Needed: 800 a year, two per robot. The part joins a drive wheel's carrier to the rocker arm above it, so that the wheel can be unscrewed and dropped out from below.

Datum: the arm's inner face (x = 0, outwards positive) and the wheel's axle (y = 0).
- Arm: 8 mm steel plate on edge, x = 0 to 8, with a straight lower edge over y = ±70. The part stays under it for good.
- Carrier, from below: top face x = 0 to 29, y = ±70, but open between y = ±50 from x = 8 outwards, which leaves a cheek 20 mm wide at each end. Two M8 screws at x = 13, y = ±60 reach 8 mm past it. Two 5 mm pins at x = 23.5, y = ±60 stand 6 mm proud and set the wheel straight.
- The frame's side wall is at x = -5 and the arm swings past it.
- Load: 600 N upwards at the tyre, x = 70.

The tyre pushes up 62 mm outside the arm's outer face, so this plate works as a short shelf bent upwards. The carrier's cheeks push on it only near its ends. Even if no more than the 20 mm over each cheek took the bending, the stress at the arm would be 600 x 62 / (40 x 7.94² / 6) = 89 MPa, and mild steel yields at 235 MPa. The thickness is there for the threads: it gives the M8 screws one diameter of steel without nuts, which nobody could reach.

The blank is laser-cut, 31 x 140 mm. It covers the carrier's top face and runs 2 mm past the arm on the inside, which gives the inner weld a ledge and still leaves 3 mm to the side wall.

The M8 threads and the 5.2 mm pin holes are made after welding, so weld shrinkage doesn't turn the wheel out of line. The pins locate, and the screws only clamp.

The model, in CadQuery:

```python
"""Rocker saddle. x runs outwards from the robot's middle, so the arm's inner face is at ARM_X; z = 0 is the carrier's top face."""

import cadquery as cq

PLATE_T = 7.94
CASTOR_PAD_R = 3
ARM_X = 120
CARRIER_W = 29
CARRIER_L = 140
CARRIER_SCREW_X = 133
CARRIER_PIN_X = 143.5
CARRIER_SCREW_Y = 60
SADDLE_PIN_HOLE = 5.2
SADDLE_LIP = 2  # room for the inner weld
CARRIER_SCREWS, CARRIER_PINS = ([(x, -CARRIER_SCREW_Y), (x, CARRIER_SCREW_Y)] for x in (CARRIER_SCREW_X, CARRIER_PIN_X))


def rocker_saddle_blank():
    return (
        cq.Workplane("XY", origin=(ARM_X - SADDLE_LIP, 0, 0))
        .box(CARRIER_W + SADDLE_LIP, CARRIER_L, PLATE_T, centered=(False, True, False))
        .edges("|Z")
        .fillet(CASTOR_PAD_R)
    )


part = rocker_saddle_blank()
for points, d in ((CARRIER_SCREWS, 8), (CARRIER_PINS, SADDLE_PIN_HOLE)):
    part = part.cut(cq.Workplane("XY").pushPoints(points).circle(d / 2).extrude(PLATE_T))

result = part
```
